- The fixed foot of a hanging six-axis arm. It joins a steel plate above to the first joint's reducer and leads the harness in.
- Datum: centre of the foot's face; z points to the arm, x forward.
- Plate: 520 mm across; ten M16 threads on a 440 mm circle, every 30° from 15°, without the two at the rear; a round 12 mm pin at y = 220 and a diamond pin with a 15.9 mm head at y = −220.
- Reducer output: face at z = 150, diameter 250, twelve M12 threads on a 170 mm circle, diamond pin at x = −105 with its 12 mm shank in the foot and its 15.9 mm head in the reducer, 84 mm hollow for the harness. A 16 mm end-stop pin stands at x = −145. The reducer's case, which turns, has a notch 6 mm wide and 3 mm deep at y = 160; a gauge blade in it and in a like notch in the foot's rim sets the joint's zero.
- Connector box at the rear: face at x = −262, centre z = 69, M6 screws at 120 × 76 mm.
- Loads: 2 kN hanging, 3 kN m tilting, 2.9 kN m about z.
- A metre of cable must lie slack inside.
- 20 a year, in a welding hall.

This is a hollow body with a wide foot, a closed deck and a side entry. At 20 a year a sand casting in A356 gives that in one piece with cheap patterns.

The bell is 344 mm across with walls of about 16 mm, and one core leaves it open toward the foot. The slack cable lies in this room, and the reducer's screws go in from there through a deck 30 mm thick, spot-faced to 26 mm under their heads. With 3 kN m the worst M12 sees about 4 × 3,000/(12 × 0.17) = 5.9 kN. The ten M16 in the 28 mm foot centre on x = 42.5 mm, as the rear two are missing, and the squares of their distances from there add up to 0.182 m² along x and 0.284 m² along y. The worst, beside the gap, sees 3,000 × √((0.198/0.182)² + (0.156/0.284)²) N = 3.7 kN.

A snout at the rear carries the connector box and takes the place of the two missing foot screws. A 64 mm port leads in.

The bell leans about 2° so that pattern and core draw. Foot, reducer seat and connector face have 2 to 6 mm of stock and are milled. The seat is a recess of 250.05 mm, 3 mm deep, which centres the reducer. One foot hole is round and the other takes a diamond pin.

CAD program (build123d, mm):

```python
"""Base."""

import math
from functools import cache
from build123d import *

PITCH = {3: 0.5, 4: 0.7, 5: 0.8, 6: 1.0, 8: 1.25, 10: 1.5, 12: 1.75, 16: 2.0, 18: 1.0, 20: 2.5, 24: 3.0}
CORE = {size: round(size - pitch + 0.01, 1) for size, pitch in PITCH.items()}  # tap drills
CLEAR = {3: 3.4, 4: 4.5, 5: 5.5, 6: 6.6, 8: 9, 10: 11, 12: 13.5, 16: 17.5, 20: 22}
SUNK = {3: 6.5, 4: 8.5, 5: 9.5, 6: 11, 8: 15, 10: 17.5, 12: 19.5, 16: 25}
WASHER = {10: (20, 2, 21), 12: (24, 2.5, 25)}  # diameter, thickness, spot face
PLAY, LEAD = 0.05, 0.5  # running and pilot clearance; lead-in chamfer
DRAFT, STOCK = 1.5, 4  # sand castings: degrees, and machining allowance


def ring(d, count, start=0.0):
    return [(d / 2 * math.cos(a), d / 2 * math.sin(a)) for a in (math.radians(start + 360 * k / count) for k in range(count))]


def bolt_ring(pattern):
    """The holes of a (circle, count, thread), straddling the x axis."""
    return ring(pattern[0], pattern[1], 180 / pattern[1])


def corners(dx, dy, x=0.0, y=0.0):
    return [(x + i * dx / 2, y + j * dy / 2) for i in (-1, 1) for j in (-1, 1)]


DOWEL, DOWEL_SEAT, DOWEL_SLIP = (12, 24), 11.97, 12.02
A2_X = 250
A2_Z = 620
UPPER_ARM = 630
FOOT_D, FOOT_T, BASE_R, BASE_H, BASE_WALL, BASE_DECK = 500, 28, 172, 150, 16, 26
FOOT_SCREWS = [p for p in ring(440, 12, 15) if p[0] > -200]
FOOT_PINS = ring(440, 2, 90)
SNOUT_X, SNOUT_W, SNOUT_H, SNOUT_PORT = -262, 170, 138, 64
SNOUT_SCREWS = corners(120, 76)
RV1 = dict(d=320, carrier=250, gap=12, length=60, boss=244, back=88, hollow=84, offset=100, case=(290, 12, 10), sink=14, hub=(170, 12, 12), pin=105, plate=150, port=(-5, 70), ratio=120)
RV2 = dict(d=250, carrier=190, gap=12, length=62, boss=196, back=90, hollow=70, offset=75, case=(224, 12, 10), sink=15, hub=(130, 12, 12), pin=84, plate=150, port=(-22, 60), ratio=140)
RV3 = dict(d=190, carrier=140, gap=10, length=52, boss=146, back=76, hollow=60, offset=45, case=(168, 8, 8), sink=11, hub=(98, 8, 10), pin=58, plate=116, port=(-28, 46), ratio=130)
RV = {"A1": RV1, "A2": RV2, "A3": RV3}
RANGE = {"A1": (-170, 170), "A2": (-90, 125), "A3": (-210, 80), "A4": (-179, 179), "A5": (-135, 135), "A6": (-300, 300)}
STOP_PIN, STOP_SEAT, STOP_COLLAR, STOP_OVER, STOP_GAP = (16, 30), 15.97, (24, 5), 2, 0.5
STOP_BUFFER = {"A1": (180, -1), "A2": (30, -1), "A3": (135, 1)}  # its angle on the case, and the way that the pins go past it
NOTCH = (6, 3)
DIAMOND_HOLE = (16.02, DOWEL[1] / 2 + 0.3)  # ends at a floor, through which the 12 mm hole runs on: the large pin is caught between this floor and the shoulder under its head
HUB_Y = 150
SHOULDER_LEAN = 45
UPPER_IN = 146
LUG_Y = 137
RING_Y = HUB_Y - 8  # the machined rims round the reducers of axes 2 and 3
X, Y, Z = Vector(1, 0, 0), Vector(0, 1, 0), Vector(0, 0, 1)
DOWN = (Align.CENTER, Align.CENTER, Align.MAX)


def face(origin, x, z):
    return Plane(origin, x_dir=x, z_dir=z)


def level(z):
    return Plane.XY.offset(z)


def rear(x):
    """The plane at x that looks toward -x; its axes are -y and z."""
    return face((x, 0, 0), -Y, -X)


def bore(plane, points, d, depth):
    with Locations(plane), Locations(*points):
        Cylinder(d / 2, depth, align=DOWN, mode=Mode.SUBTRACT)


def seat(plane, points, d, depth):
    """A bore that fits, with its lead-in."""
    bore(plane, points, d, depth)
    with Locations(plane), Locations(*points):
        Cone(d / 2 - LEAD, d / 2 + LEAD, 2 * LEAD, align=DOWN, mode=Mode.SUBTRACT)


def tapped(plane, points, size, depth):
    """A blind thread, drilled three pitches deeper."""
    bore(plane, points, size, depth)
    bore(plane, points, CORE[size], depth + 3 * PITCH[size])


def sunk(plane, points, size, depth, sink):
    bore(plane, points, CLEAR[size], depth)
    bore(plane, points, SUNK[size], sink)


def block(x0, x1, y0, y1, z0, z1, mode=Mode.ADD):
    with Locations(((x0 + x1) / 2, (y0 + y1) / 2, (z0 + z1) / 2)):
        Box(abs(x1 - x0), abs(y1 - y0), abs(z1 - z0), mode=mode)


def outline(points, radius=0):
    with BuildSketch() as sketch:
        area = sum(a[0] * b[1] - b[0] * a[1] for a, b in zip(points, [*points[1:], points[0]]))
        Polygon(*(points if area > 0 else points[::-1]), align=None)
        if radius:
            fillet(sketch.vertices(), radius)
    return sketch.sketch


def panel(w, h, radius=0, at=(0, 0)):
    return outline([(at[0] + i * w / 2, at[1] + j * h / 2) for i, j in ((-1, -1), (1, -1), (1, 1), (-1, 1))], radius)


def slot(start, end, width):
    """Along x, between the middles of its two ends."""
    with BuildSketch() as sketch:
        with Locations(((start + end) / 2, 0)):
            SlotCenterToCenter(abs(end - start), width)
    return sketch.sketch


def turned(profile, mode=Mode.ADD):
    """Revolves (radius, z) points about z."""
    revolve(Plane.XZ * outline(profile), Axis.Z, mode=mode)


def polar(r, a):
    return r * math.cos(a), r * math.sin(a)


def stop_angles(axis):
    """For each end of the range: the angle of its pin round the reducer, and the axis's own when that meets the buffer."""
    (angle, sense), r = STOP_BUFFER[axis], RV[axis]["case"][0] / 2
    apart = math.degrees(2 * math.asin((STOP_COLLAR[0] + STOP_PIN[0]) / 4 / r))
    turns = [(round(end + out * (STOP_OVER + apart)), out) for end, out in zip(RANGE[axis], (-1, 1))]
    return [((angle - sense * turn) % 360, turn - out * apart) for turn, out in turns]


def stop_pins(axis):
    return [polar(RV[axis]["case"][0] / 2, math.radians(a)) for a in dict(stop_angles(axis))]


TOWARD_BASE = Vector(-math.sin(math.radians(SHOULDER_LEAN)), 0, -math.cos(math.radians(SHOULDER_LEAN)))
HUB = {"A1": face((0, 0, BASE_H), -X, Z), "A2": face((0, HUB_Y, 0), TOWARD_BASE, -Y), "A3": face((0, HUB_Y, UPPER_ARM), -Z, -Y)}
ZERO_NOTCH = {name: plane * slot(start, end, NOTCH[0]) for name, plane, start, end in (
    ("base", face((0, 0, BASE_H + STOCK - 1), Y, Z), 158, 172), ("shoulder", face((A2_X, RING_Y, A2_Z), Z, Y), 142, 160), ("upper arm", face((0, UPPER_IN, 0), Z, -Y), 150, 170),
    ("lug", face((0, LUG_Y, UPPER_ARM), -Z, -Y), 118, 134), ("elbow", face((0, RING_Y, 0), -Z, Y), 104, 120))}


def hub_holes(axis, thick):
    """The screws with their spot faces, the diamond pin and the stop pins."""
    rv, plane, size = RV[axis], HUB[axis], RV[axis]["hub"][2]
    bore(plane, bolt_ring(rv["hub"]), CLEAR[size], thick + STOCK)
    bore(plane.offset(-thick), bolt_ring(rv["hub"]), WASHER[size][2], STOCK)
    bore(plane, [(rv["pin"], 0)], DOWEL_SEAT, DOWEL[1] / 2)
    bore(plane.offset(rv["gap"] - STOP_GAP), stop_pins(axis), STOP_SEAT, STOP_PIN[1])


@cache
def base_outside():
    top, lean = BASE_H + STOCK + 2, math.tan(math.radians(2))
    with BuildPart() as part:
        turned([(0, -STOCK), (FOOT_D / 2, -STOCK), (FOOT_D / 2 - 1, FOOT_T), (BASE_R, FOOT_T), (BASE_R - (top - FOOT_T) * lean, top), (0, top)])
        fillet([e for e in part.edges().filter_by(GeomType.CIRCLE) if abs(e.radius - BASE_R) < 0.1], 12)
        fillet([e for e in part.edges().filter_by(GeomType.CIRCLE) if e.center().Z > 1 and (e.radius > FOOT_D / 2 - 2 or e.center().Z > BASE_H)], 5)
        snout = extrude(level(-STOCK) * panel(180, SNOUT_W, 12, (SNOUT_X - 6 + 90, 0)), SNOUT_H + STOCK, taper=DRAFT, mode=Mode.PRIVATE)
        add(snout.fillet(6, snout.faces().sort_by(Axis.Z)[-1].edges()))
    return part.part


@cache
def base_core():
    top, deck, r = BASE_H + STOCK + 2, BASE_H - BASE_DECK - STOCK, RV1["hollow"] / 2
    with BuildSketch(level(-STOCK)) as room:
        Circle(BASE_R - BASE_WALL + 1)
        with Locations((SNOUT_X + BASE_WALL + 70, 0)):
            RectangleRounded(140, SNOUT_W - 2 * BASE_WALL, 14)
        fillet([v for v in room.vertices() if -160 < v.X < -130], 10)
    with BuildPart() as part:
        extrude(room.sketch, deck + STOCK, taper=2)
        fillet(part.faces().sort_by(Axis.Z)[-1].edges(), 8)
        extrude(room.sketch, -40, taper=3)
        turned([(0, deck - 1), (r + 1.3, deck - 1), (r, top), (r - 2, top + 35), (0, top + 35)])
    return part.part


with BuildPart() as part:
    add(base_outside())
    add(base_core(), mode=Mode.SUBTRACT)
    block(-300, 300, -300, 300, -STOCK, 0, Mode.SUBTRACT)
    block(-200, 200, -200, 200, BASE_H + STOCK - 1, BASE_H + 2 * STOCK, Mode.SUBTRACT)
    seat(level(BASE_H + STOCK - 1), [(0, 0)], RV1["carrier"] + PLAY, STOCK - 1)  # the reducer's pilot
    hub_holes("A1", BASE_DECK)
    extrude(ZERO_NOTCH["base"], -NOTCH[1], mode=Mode.SUBTRACT)
    bore(level(FOOT_T), FOOT_PINS, DOWEL_SLIP, FOOT_T)
    bore(level(DIAMOND_HOLE[1]), FOOT_PINS[1:], *DIAMOND_HOLE)
    sunk(level(FOOT_T), FOOT_SCREWS, 16, FOOT_T, 2)
    block(SNOUT_X - 3 * STOCK, SNOUT_X, -SNOUT_W, SNOUT_W, 0, SNOUT_H, Mode.SUBTRACT)
    end = rear(SNOUT_X).shift_origin((SNOUT_X, 0, SNOUT_H / 2))
    bore(end, [(0, 0)], SNOUT_PORT, BASE_WALL + 8)
    tapped(end, SNOUT_SCREWS, 6, 10)

result = part.part
```
